This part hangs a worm gearbox with its servo on the back of a gantry's bridge. Both travel with the bridge at up to 1.9 m/s.

Datum: the bridge's rear face, at mid-height and mid-length.
- Gearbox: its mounting face lies 75 mm along the bridge and looks away from the middle. Four M10 screws come through the case, 38.5 and 166.5 mm off the bridge, 51 mm up and 74 mm down.
- Output shaft: 102.5 mm off the bridge and 21 mm up. It is hollow, 50 mm across, and turns flush with the mounting face; the shaft through it has a 40 mm collar that passes this part.
- A turning hub, 110 mm in diameter on that axis, begins 100 mm along.
- Bridge: M8 threads 135 and 170 mm along, 55 mm up and 75 mm down.
- Loads: 280 N m about the shaft either way; 400 N of weight, half of both line shafts included, centred 190 mm off the bridge.
- 20 a year.

Gearbox face and bridge face stand at right angles, so an angle of 10 mm plate joins them with one bend. Its web lies between 75 and 85 mm along, 15 mm short of the turning hub. The motor's torque acts in the plane of the web, where a plate is stiffest.

The foot points away from the gearbox, so its four M8 screws stay reachable. Under the hub, foot and flat screw heads leave more than 30 mm of air. Torque and weight add up to about 356 N m; over rows 130 mm apart that pulls the web off the bridge with 2.7 kN. The web stands 55 mm to one side of the near screws, and the foot pries on its end 55 mm beyond them, so the nearest screw can feel twice that, 5.5 kN: about a third of what a tightened M8 clamps with.

The case's long screws need a thread to end in, and 10 mm of steel gives M10 a full diameter of it. A 46 mm hole would clear the collar by 3 mm, but not the hollow shaft: its 50 mm end would rub on a ring of plate 2 mm wide. So the hole is 56 mm, which clears the hollow shaft by 3 mm and the collar by 8 mm. At 20 a year, laser, press brake and drill do the job without tooling.

The model, in FreeCAD:

```python
"""Gearbox bracket. Holds the X gearbox on the back of the bridge; x is up, z points away from the bridge."""

import math

import FreeCAD as App
import Part
from FreeCAD import Vector

Y = Vector(0, 1, 0)
Z = Vector(0, 0, 1)
BOTH = (-1, 1)
CLEAR = {4: 4.5, 5: 5.5, 6: 6.6, 8: 9, 10: 11, 12: 13.5, 16: 17.5, 24: 26}
FRAME_H = 2400
BRIDGE_W = 300
BEAM_H = 340
RUNWAY_Z = FRAME_H - BEAM_H / 2
MODULE = 4
TEETH = 20
PINION_R = MODULE * TEETH / 2
X_RAIL_BOTTOM = 24
X_RAIL_Z = 140
CROSS_X = -252.5  # the cross shaft, behind the bridge's middle
BRIDGE_Z = 2290
RAIL_ROW = RUNWAY_Z + X_RAIL_Z - BRIDGE_Z  # the X rails' row of screws, seen from the bridge
CROSS_Z = RAIL_ROW - X_RAIL_BOTTOM + 1 + MODULE - PINION_R
X_MOUNT_T, X_MOUNT_Z, X_MOUNT_L, X_MOUNT_SCREWS = 10, (-100, 80), 195, [(y, z) for y in (135, 170) for z in (-75, 55)]
SMALL = dict(length=140, holes=(30, 64, -95))
COVER_T = 10


def drill(shape, d, spots, face, depth):
    """Holes that go in at the spots; face is the way that the surface looks."""
    return shape.cut([Part.makeCylinder(d / 2, depth, Vector(*spot), -face) for spot in spots])


def folded(y, end, height, t, r):
    """The section of a bent sheet in the YZ plane: y is its upright face, end the foot's far edge, r the inside radius of the bend."""
    cy, cz = y + t + r, t + r  # the bend's centre

    def bend(radius, start, stop):
        points = [Vector(0, cy + radius * math.cos(math.radians(a)), cz + radius * math.sin(math.radians(a)))
                  for a in (start, (start + stop) / 2, stop)]
        return Part.Arc(*points).toShape()

    outside = bend(r + t, 180, 270)
    inside = bend(r, 270, 180)
    upright = Part.makePolygon([Vector(0, cy - r, cz), Vector(0, y + t, height), Vector(0, y, height), Vector(0, y, cz)])
    foot = Part.makePolygon([Vector(0, cy, 0), Vector(0, end, 0), Vector(0, end, t), Vector(0, cy, t)])
    return Part.Face(Part.Wire(upright.Edges + [outside] + foot.Edges + [inside]))


def gearbox_screws(size):
    near, y, far = size["holes"]
    return [(x, i * y) for x in (near, far) for i in BOTH]


X_GEARBOX_Y = (SMALL["length"] + COVER_T) / 2
X_MOUNT_END = 190
X_MOUNT_R = 12

axis, face = -CROSS_X - BRIDGE_W / 2, X_GEARBOX_Y
section = folded(face, X_MOUNT_END, X_MOUNT_L, X_MOUNT_T, X_MOUNT_R).translated(Vector(X_MOUNT_Z[0], 0, 0))
bracket = section.extrude(Vector(X_MOUNT_Z[1] - X_MOUNT_Z[0], 0, 0))
bracket = drill(bracket, 56, [(CROSS_Z, face, axis)], -Y, X_MOUNT_T)  # clears the hollow shaft, which turns flush with the gearbox's face
bracket = drill(bracket, 10, [(CROSS_Z + x, face, axis + y) for x, y in gearbox_screws(SMALL)], -Y, X_MOUNT_T)
bracket = drill(bracket, CLEAR[8], [(z, y, 0) for y, z in X_MOUNT_SCREWS], -Z, X_MOUNT_T)

result = bracket
Part.show(result)
```
